- Moving iron of a relay: it rocks about 3° on the yoke's edge and carries the contacts.
- Datum: the top of that edge, at the armature's rear face.
- Yoke: two posts, 12 mm apart inside, each 1.6 wide, 1.5 high and 1.1 long, tops level with the datum. There is no hinge pin.
- Pole: 6.5 mm across, centre 10.6 below.
- Spring: pulls 2.7 N rearward, 2.4 above, by a round hook 2.3 mm inside, of 0.35 mm wire.
- Contact carrier: on the front, held by two 2.0 mm plastic studs, 3.3 either side and 6.2 below, headed over behind.
- An insulating plate in front reaches 8.6 either side and 15.1 below. Iron stays 1 mm inside those edges.
- Cover: roof 5.8 above; a stop rib, 1.7 forward, comes down to 3.3 above and must catch the armature in a fall.
- 500,000 a year.

Everything here can lie in one plane, so the armature is a flat blank of 1.2 mm DC01 steel, nickel plated, with no bends to upset its seat.

Side notches straddle the posts with 0.08 mm a side and 0.12 underneath. The ears above them rest on the posts' tops and carry the weight. This replaces a hinge pin.

The plate is 15.2 mm wide, as far as the insulation allows, because two 2.1 mm stud holes cut into it. There 11 x 1.2 = 13.2 mm² of iron is left, the narrowest section, and it limits the flux. Thicker sheet would help, at the price of a heavier moving piece. The nose ends 14.1 below the hinge, 0.25 past the pole's edge.

Above the hinge a 2.8 mm tail has V-notches at 2.4 mm, leaving a 1.5 mm neck in which the hook centres itself. It runs on to 4.6, so it overlaps the cover's rib by 1.3 mm.

The model, in CadQuery:

```python
"""Armature. Its ears hang on the yoke's posts; the spring is hooked in the notches of its tail."""

import cadquery as cq

FIT = 0.1
POLE_PITCH = 6.6
YOKE_T = 1.5
HINGE_Y = 28.4
HINGE_W = 12
POST_W = 1.6
HOOK_W = 2.8
NECK_W, NECK_H = 1.5, 0.2  # between the V-notches in which a hook of the spring seats itself
ARMATURE_T, ARMATURE_W, ARMATURE_SIDE = 1.2, HINGE_W + 2 * POST_W, -11
NOSE_W, NOSE_Y, ARMATURE_TOP = 8.4, -14.1, 4.6
EAR_H = 1.3
HINGE_PLAY, NOTCH_PLAY = 0.08, 0.12  # beside each post, and under it
BAR_Y = -6.2
STUD_D = 2
STUDS, STUD_HOLE = (POLE_PITCH / 2, -POLE_PITCH / 2), STUD_D + FIT
SPRING_Y = 30.8
SPRING_ARM = SPRING_Y - HINGE_Y


def symmetric(half):
    """A closed outline from its right half, listed with y rising."""
    return cq.Workplane("XY").polyline(half + [(-x, y) for x, y in reversed(half)]).close()


def hook_seat(root, y, top):
    """The right half of a post from root to top, with a V-notch for the spring's hook at y."""
    mouth = (HOOK_W - NECK_W + NECK_H) / 2
    return [(HOOK_W / 2, root), (HOOK_W / 2, y - mouth), (NECK_W / 2, y - NECK_H / 2), (NECK_W / 2, y + NECK_H / 2), (HOOK_W / 2, y + mouth), (HOOK_W / 2, top)]


edge, notch, low = ARMATURE_W / 2, HINGE_W / 2 - HINGE_PLAY, -YOKE_T - NOTCH_PLAY
armature = (
    symmetric([(NOSE_W / 2, NOSE_Y), (edge, ARMATURE_SIDE), (edge, low), (notch, low), (notch, 0), (edge, 0), (edge, EAR_H),
               *hook_seat(EAR_H, SPRING_ARM, ARMATURE_TOP)])
    .extrude(ARMATURE_T)
    .edges("|Z").filter(lambda e: e.Center().y > ARMATURE_SIDE + 1).fillet(0.1)
    .edges("|Z").filter(lambda e: abs(e.Center().y - ARMATURE_SIDE) < 0.01).fillet(1.5)
    .faces(">Z").workplane(origin=(0, 0, 0))
    .pushPoints([(side, BAR_Y) for side in STUDS])
    .hole(STUD_HOLE)
)

result = armature
```
